- Joins the turning bell of a drone's lift motor to its bearings, and centres the propeller's hub.
- Datum: the lower bearing's underside; z up.
- Two 6003 bearings, 17 mm bore, at z 0 to 10 and z 26 to 36, with a loose spacer between their inner rings. They are already in the housing when the bell comes down with this part in it.
- The bell's 17 mm bore runs from z 36 to z 51. Its boss stands on the upper inner ring.
- The hub sits on the bell at z 51 and has a 24.3 mm centre hole. A rubber damper fills that hole from z 54.
- Under the lower bearing a 29 mm hole is open for a retainer.
- Loads: 535 N lift; 0.11 kN sideways at z 96; 2,350 rpm. Drive torque bypasses this part.
- 16,000 a year.

Lift tries to pull the bell off its bearings, so the part works as a bolt through the whole stack. A 24 mm head bears on the bell's top. An M8 thread, 16 mm deep in the lower end, takes a screw and washer that pull on the lower inner ring. The lift of 535 N puts only 15 MPa on the screw.

The end stops 0.5 mm inside the bearing, so the washer clamps the ring and not the shaft. The head is 3 mm high: it ends under the damper and centres the hub in its hole.

The bearing seats must slide in, but a 6003's bore may be up to 0.008 mm under its 17 mm, and a seat of 17.00 mm would then be tight by as much. So they are drawn at 16.985 mm and ground to between 16.98 and 16.99 mm, which leaves 0.002 to 0.02 mm of play. Only the bell's seat is larger than its bore, by 0.04 mm, for a press fit, with a short taper leading in. The side load bends the shaft with about 7 N m, or 15 MPa.

It is turned from quenched and tempered 42CrMo4, and the seats are ground. No hardening follows that could distort them. In a plain corner between the bell's seat and the head, a grinding wheel leaves a radius, which would hold the head off the bell. So the seat has an undercut under the head, 2 mm wide and 0.27 mm deep, and 12 mm of press fit remain. The undercut's own corner radius of 0.2 mm ends 0.05 mm short of the sharp edge of the bell's bore.

The part in build123d (millimetres):

```python
"""Motor shaft. The lower bearing's underside, the brief's datum, is at z = 3 here."""

from collections import namedtuple
from build123d import *

Z = Vector(0, 0, 1)
PITCH = {3: 0.5, 4: 0.7, 5: 0.8, 6: 1.0, 8: 1.25}
Bore = namedtuple("Bore", "at along d depth kind", defaults=["drill"])  # kind: drill, ream or tap
BELL_TO = 54
SHAFT_D = 17
BEARING_SEAT_D = 16.985  # ground to between 16.98 and 16.99, to slide into bores of 16.992 to 17.000
BEARING_W = 10
BEARING_Z = (3, 29)
CIRCLIP_Z = BEARING_Z[1] + BEARING_W
SHAFT_FROM = 3.5
SHAFT_HEAD_D = 24
SHAFT_HEAD_H = 3
UNDERCUT_D, UNDERCUT_W, UNDERCUT_R = 16.5, 2, 0.2  # lets the grinding wheel run out under the head; the radius is the largest allowed
SHAFT_BORE = Bore((0, 0, SHAFT_FROM), Z, 8, 16, "tap")
ADD = Mode.ADD
CUT = Mode.SUBTRACT


def outline(points, r=0):
    """A polygon with corner radius r; a third number at a corner is its own radius."""
    with BuildSketch(mode=Mode.PRIVATE) as sketch:
        flat = [tuple(p[:2]) for p in points]
        turning = sum(a[0] * b[1] - a[1] * b[0] for a, b in zip(flat, flat[1:] + flat[:1]))
        Polygon(*(flat if turning > 0 else flat[::-1]), align=None)
        for p in points:
            if radius := (p[2] if len(p) > 2 else r):
                fillet(sketch.vertices().sort_by_distance((*p[:2], 0))[0], radius)
    return sketch.sketch


def turned(points, mode=ADD, on=Plane.XY):
    """A profile of (radius, height) revolved about the plane's normal."""
    revolve(Plane(on.origin, on.x_dir, -on.y_dir) * outline(points), Axis(on.origin, on.z_dir), mode=mode)


def tap_drill(bore):
    return round(bore.d - PITCH[bore.d] + 0.01, 1), bore.depth + 2.5 * PITCH[bore.d]


def drill(bores):
    """Drilled, reamed and tapped holes, each ending in the drill's point."""
    for b in bores:
        d, depth = tap_drill(b) if b.kind == "tap" else (b.d, b.depth)
        steps = [(b.d / 2, b.depth), (d / 2, b.depth)] if b.kind == "tap" else []
        turned([(0, -1), (b.d / 2, -1), *steps, (d / 2, depth), (0, depth + 0.3 * d)], CUT, Plane(b.at, z_dir=b.along))


def shaft_profile():
    """From the tapped end to the head. The bearings slide on; the bell's seat is 0.04 tight and ends in an undercut."""
    r, slide, floor, top = SHAFT_D / 2, BEARING_SEAT_D / 2, UNDERCUT_D / 2, BELL_TO + SHAFT_HEAD_H
    return [(slide - 0.5, SHAFT_FROM), (slide, SHAFT_FROM + 0.8), (slide, CIRCLIP_Z), (r + 0.02, CIRCLIP_Z + 1), (r + 0.02, BELL_TO - UNDERCUT_W),
            (floor, BELL_TO - UNDERCUT_W, UNDERCUT_R), (floor, BELL_TO, UNDERCUT_R), (SHAFT_HEAD_D / 2, BELL_TO), (SHAFT_HEAD_D / 2, top)]


with BuildPart() as shaft:
    turned([(0, SHAFT_FROM), *shaft_profile(), (0, BELL_TO + SHAFT_HEAD_H)])
    drill([SHAFT_BORE])

result = shaft.part
```
